- Protects a warning speaker in the flat side of a robot's plastic cover, 128 mm above the floor, where trolleys and shoes hit it.
- The cover is 3 mm thick with a 50 mm round opening. The speaker sits behind it.
- Four M3 screws go through this part and the cover into the speaker's frame, on a 72 mm circle at 45° to the horizontal.
- Voice warnings must come through clearly from a 3 W speaker.
- Nothing thicker than 5 mm may reach the cone.
- People brush past it, so no sharp edges.
- One per robot, 200 a year.

A flat disc is enough, because the cover is flat here. I choose 1.2 mm DC01: steel takes a kick that would crack a thin plastic grille. It is laser cut, tumbled to take off the sharp edges, and powder coated.

The disc is 84 mm across, so there is about 4 mm of metal outside the 3.4 mm screw holes. The sound passes through 37 holes of 4.5 mm: one in the middle and rings of 6, 12 and 18. They stay within a radius of 23.3 mm, so every hole lies over the 50 mm opening. Together they open 588 mm², 30% of it. At 4.5 mm they keep out a 5 mm rod, and the bars between them are at least 2.5 mm wide. Loudness is to be tested on the finished cover.

The model, in build123d:

```python
"""Speaker grille."""

import math
from build123d import *

GRILLE_D = 84
GRILLE_T = 1.2
CLEAR = {3: 3.4, 4: 4.5, 5: 5.5, 6: 6.6, 8: 9}
ON = (Align.CENTER, Align.CENTER, Align.MIN)


def sin(degrees):
    return math.sin(math.radians(degrees))


def cos(degrees):
    return math.cos(math.radians(degrees))


def ring(pcd, count, start=0):
    return [(pcd / 2 * cos(start + k * 360 / count), pcd / 2 * sin(start + k * 360 / count)) for k in range(count)]


SPEAKER_HOLES = ring(72, 4, 45)


def holes(plane, spots, d, depth=13):
    with Locations(plane), Locations(*spots):
        Hole(d / 2, depth)


with BuildPart() as grille:
    Cylinder(GRILLE_D / 2, GRILLE_T, align=ON)
    holes(Plane.XY, [(0, 0)] + [spot for k in (1, 2, 3) for spot in ring(14 * k, 6 * k)], 4.5)
    holes(Plane.XY, SPEAKER_HOLES, CLEAR[3])

result = grille.part
```
